To keep an underwater drone upright, as much lift as possible must sit high on its starboard side, inside the skin; x is forward, w is the distance to starboard of the centreline and z is up from the seam. Below lie a duct 64 to 70 mm across with its axis on the seam at w = 119, with a 76 mm collar at x = −50 and crest bosses up to z = 45.3 at x = −29 and −66, w = 123, each on a rib from w = 106 to 130 up to z = 40.3, and an electronics housing whose lid has its top at z = 36, reaches out to w = 70 (78 at its screws), and carries screws along its edge and a relief valve 18.5 mm across and 7 mm high at (−29, 48.5). The lid cools the electronics, so at least 50 mm of its width about the centreline must stay open to the water, and vents in the skin inboard of w = 96 must breathe; a housing ear 13 mm wide is screwed from below, at (−59, 77), to a boss just under 7 mm across that hangs from the skin down to z = 33.5. Ribs of the skin at x = −86 and 14 bound the space over the duct, two more at x = −66 and −22 stand in from the flank to w = 158.5 near the seam, and the duct's screw bosses rise to z = 8. A 4 mm cable runs along the lid at w = 25.4 and turns outboard behind x = −70. Depth is 100 m (0.98 MPa), and 3,000 are built a year.

High lift means filling the space over the duct, so the block is a saddle on the duct with a wing that reaches inboard over the lid's edge.

- The wing stops 29.5 mm from the centreline. With its opposite number to port, that leaves 59 mm of the lid wet.
- The wing is up to 9.3 mm thick: from 0.2 mm above the lid to z = 45.5, which leaves a water gap under the vents. Towards the rear the skin lies lower and trims it to about 8 mm.
- A 21 mm hole clears the relief valve, so gas can leave and the cap can be reached. Smaller holes clear the lid screws, the boss over the ear and the duct's bosses.
- Beside the lid the float's inner face stands at w = 78.5, which leaves 0.5 mm. At w = 78, just where the lid ends at its screws, the two would touch.

The material is rigid closed-cell polyurethane foam of 220 kg/m³, which crushes at about 3 MPa against 0.98 MPa in use. All recesses open straight up or down, so a two-part mould can form it. The ends, the wing's edges and the through holes have 1° of draft, taken off the foam, and leave with the upper half: upright walls, up to some 40 mm high at the ends, would drag. It stands 0.2 mm off the skin and is trapped when the covers close, with no fasteners of its own.

The part in FreeCAD (millimetres):

```python
"""Starboard pod float.

y points to port, so the brief's w is -y. The float is drawn to port and mirrored at the end.
"""

import math
import FreeCAD as App
import Part
from FreeCAD import Vector

FRONT_X, REAR_X = 70, -128  # lift thrusters
DRIVE_X, DRIVE_Y = -50, 119  # middle of the drive thrusters
WALL = 2.4
GAP = 0.2  # between neighbouring mouldings
RIBS = [
    [(215, 0, 24), (213, 24, 23), (206, 48, 21), (198, 65, 19), (190, 76, 16)],
    [(207, 0, 33), (204, 24, 33), (196, 47, 32), (187, 65, 29), (180, 81, 18)],
    [(173, 0, 42), (171, 24, 42), (167, 48, 42), (164, 73, 37), (172, 83, 20), (169, 93, 16), (155, 116, 13), (131, 135, 11)],
    [(129, 0, 47), (124, 23, 47), (112, 42, 48), (121, 76, 42), (125, 85, 23), (122, 94, 19), (107, 119, 14), (104, 145, 10)],
    [None, None, (93, 53, 48), (95, 78, 44), (96, 87, 25), None, (83, 132, 12), (80, 152, 10)],
    [None, None, (70, 58, 49), (68, 82, 48), (70, 94, 30), None, (60, 140, 10), (59, 156, 9)],
    [None, None, (48, 54, 50), (45, 91, 50), (51, 107, 35), None, (42, 144, 9), (42, 158, 9)],
    [(12, 0, 50), (17, 23, 50), (29, 43, 50), (28, 96, 52), (38, 123, 38), (29, 140, 30), (25, 147, 14), (28, 160, 9)],
    [(-3, 0, 50), (0, 26, 50), (9, 53, 50), (12, 90, 52), (20, 122, 51), (19, 145, 40), (17, 157, 24), (15, 161, 9)],
    [(-22, 0, 49), (-20, 26, 49), (-12, 54, 49), (-9, 87, 51), (-6, 119, 54), (-6, 144, 44), (-6, 159, 26), (-6, 162, 9)],
    [(-42, 0, 48), (-42, 26, 48), (-41, 54, 48), (-44, 84, 50), (-44, 116, 55), (-44, 144, 46), (-44, 160, 28), (-44, 163, 9)],
    [(-60, 0, 47), (-62, 24, 47), (-70, 49, 47), (-86, 80, 48), (-91, 111, 52), (-91, 140, 45), (-90, 157, 27), (-88, 161, 9)],
    [(-75, 0, 46), (-79, 21, 46), (-91, 38, 45), (-107, 78, 45), (-102, 107, 51), (-100, 138, 43), (-98, 155, 26), (-98, 160, 9)],
    [None, None, (-108, 49, 42), (-119, 70, 39), (-109, 96, 37), (-103, 127, 33), (-102, 146, 13), (-109, 158, 9)],
    [None, None, (-128, 53, 37), (-134, 63, 33), (-127, 74, 27), None, (-120, 143, 9), (-124, 156, 9)],
    [None, None, (-149, 49, 33), (-152, 59, 27), (-149, 65, 20), None, (-143, 133, 10), (-142, 151, 9)],
    [(-182, 0, 36), (-178, 21, 36), (-166, 38, 33), (-169, 58, 23), (-168, 69, 16), (-176, 91, 14), (-164, 117, 11), (-157, 144, 9)],
    [(-194, 0, 23), (-192, 25, 23), (-187, 46, 21), (-185, 63, 19), (-186, 78, 16), (-186, 97, 14), (-176, 120, 11), (-168, 136, 9)],
    [(-208, 0, 10), (-207, 28, 10), (-205, 53, 10), (-201, 72, 10), (-198, 87, 9), (-194, 103, 9), (-186, 118, 9), (-178, 127, 9)],
]
MOUND_TOP, MOUND_LIP = 55, 2
MOUNDS = {FRONT_X: ((47, -2), (42, 0), (36, 2)), REAR_X: ((44, -3), (41, 0), (35, 3))}  # control rings: radius, height above the top
KEEPERS = (-66, -22)
KEEL_SCREWS = ((-29, 123, -44.3), (-66, 123, -44.3))  # screws under the duct; its crest has the same bosses, without screws
EAR_Z = 30.5  # underside of the housing's ears
CORE_SCREWS = ((26, 77, EAR_Z), (-59, 77, EAR_Z))
BOSS_D = 6.4
SPIGOT = 1.2
DRAFT = 0.6
RIB = 1.3  # at its free edge
DUCT_WALL = 2.2
INLET = ((-26, 89, 149, 30), (-12, 89, 149, 30), (2, 88.5, 149, 30.5), (16, 87, 148, 32), (30, 85, 143, 33), (44, 84, 136, 31), (58, 84, 128, 28),
         (72, 84.5, 120, 25), (84, 86, 114, 20), (92, 88, 108, 13), (96, 91, 103, 6))
OUTLET = ((-68, 89, 149, 30), (-77, 89, 149, 30), (-86, 89, 149, 30), (-94, 89, 149, 31), (-101, 89, 148, 32), (-107, 89, 142, 33), (-114, 89, 135, 33), (-124, 89, 130, 33))
KEEL_RIB = (106, 130)  # from y, to y: the rib across the duct under each boss
RING_R = 32.5
RING_HALF = 22
FLANGE_R, FLANGE_HALF = 35.5, 1.5
GUARD_L = 6
CORE_X = -29
CORE_RIM = 33.5
EAR_W = 13
LID_T = 5
LID_STEP = 2.5
LID_Z = CORE_RIM - LID_STEP  # its inner face
LID_SCREWS = ((-45, 73), (-15, 73), (15, 73), (45, 73), (-64, 30), (64, 30))
INSERT_BOSS = 8
PORT_Y = 48.5
VALVE_AT = (0, -PORT_Y)
FLOAT_TOP = 45.5
FLOAT_PLAY = 0.2
POD_FLOAT = ((33, 29), (33, 71), (12.5, 71), (12.5, 165), (-84.5, 165), (-84.5, 50), (-68, 50), (-68, 29))
POD_FLOAT_Z = 8.5
POD_FLOAT_Y = 78.5  # its side by the lid, which reaches out to 78 at its screws
FOAM_DRAFT = 1  # of the ends, the wing's edges and the through holes; the outline above holds at the foot
SHOULDER_Y = 96
FEATHER_Z = 22  # at the ear and the flank's ribs, foam under this height would run out too thin to fill
KEEL_T = 4


def sewn(faces):
    """The solid that those faces enclose."""
    shell = Part.makeCompound(faces)
    shell.sewShape()
    return Part.makeSolid(shell.Shells[0])


def turned(*outline):
    """A solid of revolution about z through (radius, z) corners."""
    points = [Vector(r, 0, z) for r, z in outline]
    return Part.Face(Part.makePolygon(points + points[:1])).revolve(Vector(0, 0, 0), Vector(0, 0, 1), 360)


def tapered(outline, foot, end, draft):
    """A drafted block along z on a counterclockwise outline at its foot. It narrows toward its end; inner corners open into cones."""
    rise = Vector(0, 0, end - foot)
    inset = abs(end - foot) * math.tan(math.radians(draft))
    corners = [Vector(x, y, foot) for x, y in outline]
    ways = [(q - p).normalize() for p, q in zip(corners, corners[1:] + corners[:1])]
    inward = [Vector(-w.y, w.x, 0) for w in ways]
    faces, rim, ends = [], [], []
    for k, p in enumerate(corners):
        before, after = inward[k - 1], inward[k]
        if before.cross(after).z > 0:
            tip = p + rise + (before + after) * inset
            ends.append((tip, tip))
        else:
            a, b = p + rise + before * inset, p + rise + after * inset
            middle = p + rise + (before + after).normalize() * inset
            ends.append((a, b))
            faces.append(Part.LineSegment(p, a).toShape().revolve(p, Vector(0, 0, -1), 90))
            rim.append(Part.Arc(a, middle, b).toShape())
    for k, q in enumerate(corners):
        p, a, b = corners[k - 1], ends[k - 1][1], ends[k][0]
        faces.append(Part.Face(Part.makePolygon([p, q, b, a, p])))
        rim.append(Part.LineSegment(a, b).toShape())
    faces.append(Part.Face(Part.makePolygon(corners + corners[:1])))
    faces.append(Part.Face(Part.Wire(Part.sortEdges(rim)[0])))
    return sewn(faces)


def peg(x, y, d, tip, root, draft=DRAFT):
    """A drafted round boss or core pin along z, d across at its tip."""
    grow = abs(root - tip) * math.tan(math.radians(draft))
    return turned((0, tip), (d / 2, tip), (d / 2 + grow, root), (0, root)).translated(Vector(x, y, 0))


def fin(x0, x1, y0, y1, tip, root):
    """A drafted rib or slot along z that covers that rectangle at its tip."""
    return tapered(((x0, y0), (x1, y0), (x1, y1), (x0, y1)), tip, root, -DRAFT)


def ovals(sections):
    """A loft along x through upright ellipses (x, y, half width, half height)."""
    turns = [k * math.pi / 8 for k in range(16)]
    rings = []
    for x, y, a, b in sections:
        curve = Part.BSplineCurve()
        curve.interpolate(Points=[Vector(x, y + a * math.sin(t), -b * math.cos(t)) for t in turns],
                          PeriodicFlag=True, Parameters=[float(k) for k in range(17)])
        rings.append(Part.Wire([curve.toShape()]))
    return Part.makeLoft(rings, True, False, False, 8)


def bezier_face(net):
    """A bicubic face with those 4 x 4 poles."""
    patch = Part.BezierSurface()
    patch.increase(3, 3)
    for u, row in enumerate(net, 1):
        for v, pole in enumerate(row, 1):
            patch.setPole(u, v, pole)
    return patch.toShape()


def control_net():
    """The ribs as a net of quads. Its free edges run down to the seam, or up to the top of a mound; the quads beyond only steer the surface."""
    at = {(i, side * j): Vector(p[0], side * p[1], p[2]) for i, rib in enumerate(RIBS) for j, p in enumerate(rib) if p for side in (1, -1)}
    cells = [((i, j), (i, j + 1), (i + 1, j + 1), (i + 1, j)) for i, j in at]
    quads = [q for q in cells if all(v in at for v in q)]
    sides = {(q[k - 1], q[k]) for q in quads for k in range(4)}
    after = {a: b for a, b in sorted(sides) if (b, a) not in sides}
    before = {b: a for a, b in after.items()}
    beyond = []
    for a, b in after.items():
        p = at[a]
        if abs(a[1]) <= 2 and 0 < a[0] < len(RIBS) - 1:
            x = min(MOUNDS, key=lambda axis: abs(p.x - axis))
            turn = math.radians(round(math.degrees(math.atan2(p.y, p.x - x)) / 22.5) * 22.5)
            rings = [Vector(x + r * math.cos(turn), r * math.sin(turn), MOUND_TOP + z) for r, z in MOUNDS[x]]
        else:
            way = sum((Vector(d.y, -d.x, 0).normalize() for d in (at[b] - p, p - at[before[a]])), Vector())
            flare = way.normalize() * (1 + 0.08 * p.z)
            rings = [Vector(p.x, p.y, 0) + flare, Vector(p.x, p.y, -p.z) + flare * 0.4]
        at.update({(*a, k): ring for k, ring in enumerate(rings)})
        ours, theirs = ([v] + [(*v, k) for k in range(len(rings))] for v in (a, b))
        *strip, last = zip(theirs, ours, ours[1:], theirs[1:])
        quads += strip
        beyond.append(last)
    return at, quads, beyond


def patches():
    """A bicubic patch for each quad, as 4 x 4 poles: together they are one smooth subdivision surface."""
    at, quads, beyond = control_net()
    around = {v: [] for v in at}
    for q in quads + beyond:
        for v in q:
            around[v].append(q)

    def inner(q, v):
        k, n = q.index(v), len(around[v])
        return (at[v] * n + (at[q[k - 1]] + at[q[k - 3]]) * 2 + at[q[k - 2]]) / (n + 5)

    def edge(v, w):
        near = [inner(q, v) for q in around[v] if w in q]
        return sum(near, Vector()) / len(near)

    return [[[edge(a, a), edge(a, d), edge(d, a), edge(d, d)],
             [edge(a, b), inner(q, a), inner(q, d), edge(d, c)],
             [edge(b, a), inner(q, b), inner(q, c), edge(c, d)],
             [edge(b, b), edge(b, c), edge(c, b), edge(c, c)]] for q in quads for a, b, c, d in [q]]


def normals():
    """The outward normal at 4 x 4 points of each patch: level along the seam, and alike where patches meet."""
    faces = [bezier_face(net) for net in patches()]
    spots = [[[face.valueAt(u / 3, v / 3) for v in range(4)] for u in range(4)] for face in faces]
    name = lambda p: tuple(round(c + 0.00037, 3) for c in (p.x, p.y, p.z))
    summed = {}
    for face, grid in zip(faces, spots):
        for u, row in enumerate(grid):
            for v, p in enumerate(row):
                summed[name(p)] = summed.get(name(p), Vector()) + face.normalAt(u / 3, v / 3)

    def normal(p):
        n = Vector(summed[name(p)]).normalize()
        return Vector(n.x, n.y, 0 if abs(p.z) < 1e-6 else MOUND_LIP / WALL if abs(p.z - MOUND_TOP) < 1e-6 else n.z)

    return [[[(p, normal(p)) for p in row] for row in grid] for grid in spots]


def poles(p):
    """Those of the cubic through four points."""
    return [p[0], (p[1] * 18 - p[0] * 5 - p[2] * 9 + p[3] * 2) / 6, (p[2] * 18 - p[3] * 5 - p[1] * 9 + p[0] * 2) / 6, p[3]]


def surface(depth):
    """The upper skin at that depth under its outside: its faces with the flat tops of the mounds, and its outlines at the seam."""
    faces, low, high = [], [], []
    for grid in normals():
        rows = [poles([p - n * depth for p, n in row]) for row in grid]
        net = list(zip(*map(poles, zip(*rows))))
        faces.append(bezier_face(net))
        for rim, z in ((low, 0), (high, MOUND_TOP)):
            if all(abs(row[3][0].z - z) < 1e-6 for row in grid):
                curve = Part.BezierCurve()
                curve.setPoles([row[3] for row in net])
                rim.append(curve.toShape())
    tops = [Part.Face(Part.Wire(edges)) for edges in Part.sortEdges(high)]
    return faces + tops, [Part.Wire(edges) for edges in Part.sortEdges(low)]


def hull(depth=0):
    """All that lies under the upper skin at that depth, down to the seam."""
    faces, outlines = surface(depth)
    seam = Part.makeFace(outlines, "Part::FaceMakerBullseye")
    return sewn(faces + seam.Faces)


def duct_form(out):
    """The port duct's passage with its seat for the thruster, grown by out."""
    def grown(rows):
        for k, (x, y0, y1, h) in enumerate(rows):
            a, b = rows[max(k - 1, 0)], rows[min(k + 1, len(rows) - 1)]
            lean = math.atan((a[3] - b[3]) / (b[0] - a[0])) if x > 60 else 0
            yield x + out * math.sin(lean), (y0 + y1) / 2, (y1 - y0) / 2 + out * math.cos(lean), h + out * math.cos(lean)

    r, f, half = RING_R + 0.1 + out, FLANGE_R + 0.2 + out, FLANGE_HALF + 0.1 + out
    aft, fore = -RING_HALF - 0.1 - out, RING_HALF + GUARD_L + 0.1 + out
    seat = turned((0, aft - 1), (r, aft), (r, -half - 0.1), (f, -half), (f, half), (r, half + 0.1), (r, fore), (0, fore + 1))
    seat.Placement = App.Placement(Vector(DRIVE_X, DRIVE_Y, 0), App.Rotation(Vector(0, 1, 0), 90))
    return seat.fuse([ovals(grown(INLET)), ovals(grown(OUTLET))])


def keel_seats(out=0):
    """The bosses on a duct's crest, each on a rib across it, grown by out."""
    return [peg(x, y, BOSS_D + 2 * out, SPIGOT - z - GAP + out, 25).fuse(fin(x - RIB / 2 - out, x + RIB / 2 + out, KEEL_RIB[0] - out, KEEL_RIB[1] + out, out - z - KEEL_T, 25))
            for x, y, z in KEEL_SCREWS]


def pod_float_rooms():
    """For the duct with its keel seats, the flank's ribs, and the core with its ear."""
    top, (x, y, _) = LID_Z + LID_T + FLOAT_PLAY, CORE_SCREWS[1]
    return [duct_form(DUCT_WALL + GAP), *keel_seats(0.4), fin(-100, 40, 0, POD_FLOAT_Y, top, 0), peg(x, y, EAR_W + 1, top, 0),
            fin(x - EAR_W / 2 - 1, x + EAR_W / 2 + 1, y, DRIVE_Y, FEATHER_Z, 0), *(fin(rib - RIB, rib + RIB, DRIVE_Y, 170, FEATHER_Z, 0) for rib in KEEPERS)]


def pod_float_holes():
    """Through the foam over the lid's screws, the ear, the duct's bosses and the relief valve. They widen upward."""
    places = [(CORE_X + x, y, INSERT_BOSS) for x, y in LID_SCREWS] + [(x, y, INSERT_BOSS) for x, y, _ in (CORE_SCREWS[1], *KEEL_SCREWS)]
    places.append((CORE_X + VALVE_AT[0], -VALVE_AT[1], 21))
    return [peg(x, y, d, CORE_RIM, MOUND_TOP + 1, FOAM_DRAFT) for x, y, d in places]


def make_pod_float():
    """A saddle on the port duct, with a wing over the side of the lid. The lid's middle stays wet, to be cooled."""
    foam = tapered(POD_FLOAT, POD_FLOAT_Z, MOUND_TOP, FOAM_DRAFT)
    foam = foam.cut(pod_float_holes())
    foam = foam.common(hull(WALL + FLOAT_PLAY))
    foam = foam.cut([*pod_float_rooms(), fin(-100, 40, 0, SHOULDER_Y, FLOAT_TOP, MOUND_TOP)])
    return foam.removeSplitter()


result = make_pod_float().mirror(Vector(0, 0, 0), Vector(0, 1, 0))
Part.show(result)
```
